A foot control stands on wet theatre floors, and the joint between its housing and steel sole must keep liquid out. We need one seal for each control, 30 a year.

Datum: heel end and centreline. The housing is 477 × 188 mm outside, with 30 mm corner radii at the heel and 6 mm at the toe. Its flat sealing rim lies from 2 to 7 mm inside that outline. The sole's edge lies 2.3 mm inside it.

Ten screws sit at 50, 140, 225, 264 and 440 mm, each 85 mm to either side, in bosses 14 mm square. Round each screw a stop of 7 mm diameter holds sole and rim 1.0 mm apart. The housing has a glued joint across it at 244.

The sole comes off for repairs, and disinfectant gets everywhere.

The gap is fixed at 1.0 mm, so thickness sets the squeeze. Foam of 1.5 mm is pressed by a third, enough to follow a printed rim and a laser-cut sole without bowing the sole between screws. It has to be closed-cell EPDM: open cells pressed by only a third would soak liquid through, and EPDM withstands alcohol and water-based disinfectants.

It is one closed frame, cut by laser from sheet, so no knife has to be made and no corner is left to butt together. The frame is 4.7 mm wide: from the sole's edge to the inner edge of the rim.

At every screw it widens to the boss's 14 mm square, cut off at the sole's edge, because liquid can also creep in along a screw. The holes there are 7.6 mm and clear the stops by 0.3 mm all round, so no foam gets under a stop and spoils the gap. The frame crosses the housing's joint unbroken. It is glued to the sole and comes away with it.

CAD program (build123d, mm):

```python
"""Foot gasket. Runs round the rim, and round each screw."""

from typing import NamedTuple
from build123d import *

X, Y, Z = Vector(1, 0, 0), Vector(0, 1, 0), Vector(0, 0, 1)
ADD, CUT, KEEP = Mode.ADD, Mode.SUBTRACT, Mode.INTERSECT
HEADS = {  # diameter, height, key
    "ISO4762": {2: (3.8, 2, 1.5), 2.5: (4.5, 2.5, 2), 3: (5.5, 3, 2.5), 4: (7, 4, 3), 5: (8.5, 5, 4), 6: (10, 6, 5), 8: (13, 8, 6)},
    "ISO7380": {2.5: (4.7, 1.4, 1.5), 3: (5.7, 1.65, 2), 4: (7.6, 2.2, 2.5), 5: (9.5, 2.75, 3)},
    "TAPPING": {2.2: (4.2, 1.83, 1.5), 2.9: (5.5, 2.41, 2)},
    "ISO4026": {3: (3, 0, 1.5), 4: (4, 0, 2)},
}
CAP, BUTTON, TAPPING, GRUB = HEADS


class Screws(NamedTuple):
    """A pattern of like screws. way: where their heads face; grip: what they pass before the thread begins."""
    kind: str
    d: float
    length: float
    grip: float
    way: Vector
    points: list

    @property
    def name(self):
        return {CAP: "Cap screw M", BUTTON: "Button screw M", TAPPING: "Tapping screw ", GRUB: "Set screw M"}[self.kind] + f"{self.d:g}x{self.length:g}"

    @property
    def seats(self):
        return [facing(p, self.way) for p in self.points]


def facing(point, way):
    """The place at a point whose z looks that way."""
    return Location(Plane(Vector(point), z_dir=way))


def grid(xs, ys, zs):
    return [(x, y, z) for x in xs for y in ys for z in zs]


def both(size, middle=0):
    return middle - size, middle + size


FOOT_L = 477
FOOT_HALF = 94
HEEL_R = 30
SOLE_Z = (3, 7)
GASKET_T, SOLE_BOSS, SOLE_STOP_D = 1.5, 14, 7  # the stops squeeze the gasket by a third
SOLE_INSET = 2.3
RIM_W = 7
SOLE_SCREWS = Screws(TAPPING, 2.9, 13, SOLE_Z[1] - SOLE_Z[0], -Z, grid((50, 140, 225, 264, 440), both(FOOT_HALF - 9), SOLE_Z[:1]))


def outline(points):
    """A sketch through corners (x, y), or (x, y, radius) where they are rounded."""
    with BuildSketch() as sketch:
        with BuildLine():
            Polyline(*[p[:2] for p in points], close=True)
        make_face()
        for x, y, r in (p for p in points if len(p) > 2 and p[2]):
            fillet(sketch.vertices().sort_by_distance((x, y, 0))[0], r)
    return sketch.sketch


def mirrored(points):
    """The corners of one half, and those of the other across the first axis."""
    return [*points, *[(p[0], -p[1], *p[2:]) for p in reversed(points) if p[1]]]


def slab(sketch, axis, span, mode=ADD):
    """Extrudes a sketch, or a list of corners, along an axis. Its plane is yz for X, xz for Y, xy for Z."""
    sketch = outline(sketch) if isinstance(sketch, list) else sketch
    plane, way = {"X": (Plane.YZ, X), "Y": (Plane.XZ, Y), "Z": (Plane.XY, Z)}[axis]
    extrude(Pos(way * min(span)) * (plane * sketch), amount=max(span) - min(span), dir=way, mode=mode)


def block(xs, ys, zs, mode=ADD, r=0, axis="Z"):
    """A box between limits, with the edges along one axis rounded."""
    us, vs, span = {"X": (ys, zs, xs), "Y": (xs, zs, ys), "Z": (xs, ys, zs)}[axis]
    slab([(us[i], vs[k], r) for i, k in ((0, 0), (1, 0), (1, 1), (0, 1))], axis, span, mode)


def disc(d, centre, axis, span, mode=ADD):
    """A cylinder along an axis, about a centre in that axis's sketch plane."""
    with BuildSketch() as sketch:
        with Locations(centre):
            Circle(d / 2)
    slab(sketch.sketch, axis, span, mode)


def foot_plan(inset):
    return outline(mirrored([(inset, FOOT_HALF - inset, HEEL_R - inset), (FOOT_L - inset, FOOT_HALF - inset, max(6 - inset, 1))]))


def foot_rim(outer, inner):
    return foot_plan(outer) - foot_plan(inner)


span = (SOLE_Z[1], SOLE_Z[1] + GASKET_T)
with BuildPart() as gasket:
    slab(foot_rim(SOLE_INSET, RIM_W), "Z", span)
    for x, y, _ in SOLE_SCREWS.points:
        block(both(SOLE_BOSS / 2, x), both(SOLE_BOSS / 2, y), span, r=2)
        disc(SOLE_STOP_D + 0.6, (x, y), "Z", span, CUT)
    slab(foot_plan(SOLE_INSET), "Z", span, KEEP)

result = gasket.part
```
